- Nine posts hold up the top of a flat equipment box and tie it to the floor; four of them also join the walls at the corners.
- Datum: the post's axis, height 0 on the floor.
- The top panels' underside is at height 84.
- Floor: 5 mm plywood, one 2.9 x 13 tapping screw from below, on the axis. Top: 3 mm acrylic, one 2.9 x 9.5 screw, on the axis.
- At the corners, the walls' inner faces are 6 mm from the axis. The long wall has screw holes at heights 12 and 68, the end wall at 20 and 60, all on the post's centreline, for 2.9 x 9.5 screws through 3 mm.
- Left and right corners are mirrored.
- Load: someone leaning on the top, 50 N.
- Indoors. 900 a year, and the box will be reopened for service.

One post for all nine places saves sorting, so I make it symmetrical: 12 mm square, with the side holes right through. It then fits left and right corners alike, and where no wall is screwed on the holes stay empty.

PETG from a filament printer is cheap, and tapping screws hold in it. I print the post lying down, so that the strands run along it. The pull between floor and top then follows the strands instead of prising layers apart. Layers of 0.3 mm keep 900 a year quick.

All pilot holes are 2.3 mm. The end ones are 9 mm deep, for 8 mm of screw below and 6.5 above. The lowest side hole, at 12, starts at 10.85 and so clears the end hole. The two wall directions use different heights, so their screws don't meet inside. The long edges have 1 mm chamfers. A load of 50 N is only 0.35 MPa on the section.

The part in build123d (millimetres):

```python
"""Corner post."""

from functools import cache
from build123d import *

FOOT_H = 10
FLOOR_T = 5
PANEL_T = 3
FLOOR = FOOT_H + FLOOR_T
TOP = FLOOR + 87  # the base's top
PILOT_29 = 2.3
POST, POST_SCREWS = 12, ((12, 68), (20, 60))  # heights on the post, for the long and the end panels
WALL_H = TOP - PANEL_T - FLOOR
CUT = Mode.SUBTRACT


def rod(a, b, d):
    """A cylinder from a to b: a boss when added, a hole when cut."""
    a, b = Vector(a), Vector(b)
    return Solid.make_cylinder(d / 2, (b - a).length, Plane(a, z_dir=b - a))


@cache
def make_corner_post():
    with BuildPart() as post:
        Box(POST, POST, WALL_H, align=(Align.CENTER, Align.CENTER, Align.MIN))
        chamfer(post.edges().filter_by(Axis.Z), 1)
        add([rod((0, 0, 0), (0, 0, 9), PILOT_29), rod((0, 0, WALL_H), (0, 0, WALL_H - 9), PILOT_29)], mode=CUT)
        add([rod((0, -POST, h), (0, POST, h), PILOT_29) for h in POST_SCREWS[0]] + [rod((-POST, 0, h), (POST, 0, h), PILOT_29) for h in POST_SCREWS[1]], mode=CUT)
    return post.part


result = make_corner_post()
```
